This shaft carries the magnet ring of the robot's propeller motor and hands its torque to a coupling. Stations run aft from the front face of the motor housing.

Two ball bearings, bore 12 mm and 8 wide, lie from -5 to 3 and from 44 to 52; a spring pushes them together with 40 N. The magnet ring has a bore of 51 and must lie from 11 to 38 to line up with the stator. The coupling starts at 58, has a bore of 8 and clamps with one set screw at 65. The propeller shaft's end begins at 76.

Torque is 2.4 N m steady and 4 at peak, at up to 1,600 rpm. Propeller thrust doesn't reach it. Dry, 20 a year.

The steps run from 8 mm at the coupling to 51 at the magnets, so it is turned from one bar. That keeps bearing seats and magnet seat on one axis, which the motor's narrow air gap needs.

The 8 mm end decides the strength: 16 × 4,000 / (π × 8³) = 40 MPa at peak torque, and a little more at the flat, easy for 7075-T6. This alloy also resists the set screw's point better than softer grades. In steel, the solid drum under the magnets would weigh about 430 g; here it is 155 g.

The drum is 50.96 across, for a thin glue film, and a 55 mm collar at station 38 sets the ring's place. The glue sees only 4,000 / 25.5 = 157 N over some 4,200 mm².

Shoulders of 16 mm locate both bearings. The coupling end stops at 71, 5 mm short of the other shaft, with a flat 11 long under the set screw.

The model, in CadQuery:

```python
"""Rotor shaft."""

import cadquery as cq

FRAMELESS_MOTOR_BORE = 51  # rotor's bore
MOTOR_L = 54
STATOR_SEAT = 36
END_D = 8
END_FLAT = 3.3
ROTOR_END, ROTOR_FLAT = MOTOR_L + 17, 11
ROTOR_SHAFT = [(5.5, -5), (6, -4.5), (6, 3), (8, 3), (8, STATOR_SEAT - 25), (25, STATOR_SEAT - 25), (FRAMELESS_MOTOR_BORE / 2 - 0.02, STATOR_SEAT - 24.5), (FRAMELESS_MOTOR_BORE / 2 - 0.02, STATOR_SEAT + 2), (27.5, STATOR_SEAT + 2),
               (27.5, STATOR_SEAT + 4), (8, STATOR_SEAT + 4), (8, MOTOR_L - 10), (6, MOTOR_L - 10), (6, MOTOR_L - 1.5), (5.5, MOTOR_L - 1), (END_D / 2 - 0.01, MOTOR_L - 1), (END_D / 2 - 0.01, ROTOR_END - 0.5), (3.5, ROTOR_END)]

shaft = (
    cq.Workplane("XY")
    .polyline([(0, ROTOR_SHAFT[0][1]), *ROTOR_SHAFT, (0, ROTOR_END)])
    .close()
    .revolve(360, (0, 0, 0), (0, 1, 0))
)

shaft_flat = (
    cq.Workplane("XY", origin=(0, ROTOR_END - ROTOR_FLAT / 2, END_FLAT))
    .box(12, ROTOR_FLAT, 3, centered=(True, True, False))
)

result = shaft.cut(shaft_flat)
```
